Inside a 1U power shelf a wall must separate a pull-out controller from plug-in breakers and their busbars. Take x leftwards from the first breaker's side and y from the shelf's front. The controller's guide rail starts at y 2, and a pin through it ends at x 3.8. The controller's bay ends at x 9.8, and the gap from there to the breaker must be closed at the front against fingers. Busbars at up to 58 V run 3 mm to the right of the breaker's side from y 122 rearwards, their tops at most 33 mm above the floor, and one crosses overhead to the left at y 272. Floor and cover are 1 mm steel, 41.6 apart, and earthed; the wall must be earthed through them. The breakers brush the wall when pulled; it bears no other load. Need: 3,000 a year.

There is 3.8 mm between the guide's pin and the breaker, so a single 1 mm sheet fits. It stands 0.4 mm off the breaker and fills the full 41.6 mm height. I use galvanised steel, turret-punched, bent and powder-coated. The powder is kept off the outer faces of the screwed tabs and off their threads, so that the screws pull zinc against bare zinc and earth the wall.

The front edge folds left into a flange that runs to the edge of the controller's bay. It closes the gap and covers the guide rail's end. The wall runs back to y 256 and stops 16 mm short of the bar that crosses.

Near the front a peg 8 mm long passes through slots in floor and cover; it needs no screw beside the breakers. Further back, four tabs 12 wide are folded out at y 137 and 240, each with a collar tapped M3 for a screw from outside. Three turn left, away from the busbars. The upper front one turns right, where its collar ends well above the bars.

The part in CadQuery (millimetres):

```python
"""Breaker partition.

Here x runs to the right from the middle of the sheet, which stands 0.9 left of the breaker's side;
y runs from the shelf's front, and z up from the floor's underside.
BREAKER_WALL and CONTROLLER_X are measured to the right from the shelf's middle.
"""

from math import copysign
import cadquery as cq

T = 1  # sheet, and inside bend radius
HEIGHT = 43.6
ROOF = HEIGHT - T
COLLAR = 1.1  # height of a collar tapped M3
PLAY = 0.6  # between coated pieces: the powder takes 0.24 of it
BREAKER_WALL = 99.5
PEG = 8
PEG_Y = 58
TAB_W, TAB_L, TAB_HOLE, TAB_Y, RELIEF = 12, 11, 6.5, [137, 240], 1.5
CONTROLLER_X = (4.6, 90)
WALL_TABS = ([-1, -1], [1, -1])  # the sides of feet and heads


def bent(plane, root, level, end, t=T, r=T):
    """Section of a bent sheet, by its middle line: (0, root), (0, level), (end, level)."""
    s = copysign(1, end)
    u = copysign(1, level - root)
    bend = r + t / 2
    return (
        plane.moveTo(-s * t / 2, root)
        .lineTo(-s * t / 2, level - u * bend)
        .tangentArcPoint((s * bend, level + u * t / 2), relative=False)
        .lineTo(end, level + u * t / 2)
        .lineTo(end, level - u * t / 2)
        .lineTo(s * bend, level - u * t / 2)
        .tangentArcPoint((s * t / 2, level - u * bend), relative=False)
        .lineTo(s * t / 2, root)
        .close()
    )


x = BREAKER_WALL
flange_to = CONTROLLER_X[1] + PLAY
length = TAB_Y[1] + 16

wall = (
    cq.Workplane("YZ")
    .center((2 * T + length) / 2, HEIGHT / 2)
    .rect(length - 2 * T, ROOF - T)
    .extrude(T / 2, both=True)
)
peg = cq.Workplane("YZ").center(PEG_Y, HEIGHT / 2).rect(PEG, HEIGHT).extrude(T / 2, both=True)
reliefs = (
    cq.Workplane("YZ")
    .pushPoints([(y, z) for y in TAB_Y for z in (T, ROOF)])
    .rect(TAB_W + 2 * RELIEF, 8 * T)
    .extrude(T, both=True)
)
wall = wall.union(peg).cut(reliefs)

flange = bent(cq.Workplane("XY", origin=(0, 0, T)), 3 * T, T / 2, flange_to - x).extrude(ROOF - T)
wall = wall.union(flange)

for sides, z, root in zip(WALL_TABS, (1.5 * T, ROOF - T / 2), (6 * T, ROOF - 5 * T)):
    way = copysign(1, root - z)  # from the tab into the bay
    for s, y in zip(sides, TAB_Y):
        tab = bent(cq.Workplane("XZ", origin=(0, y, 0)), root, z, s * TAB_L).extrude(TAB_W / 2, both=True)
        collar = (
            cq.Workplane("XY", origin=(s * TAB_HOLE, y, z + way * T / 2))
            .circle((3 + T) / 2)
            .extrude(way * COLLAR)
        )
        hole = (
            cq.Workplane("XY", origin=(s * TAB_HOLE, y, z - way * T / 2))
            .circle(3 / 2)
            .extrude(way * (COLLAR + T))
        )
        wall = wall.union(tab).union(collar).cut(hole)

result = wall
```
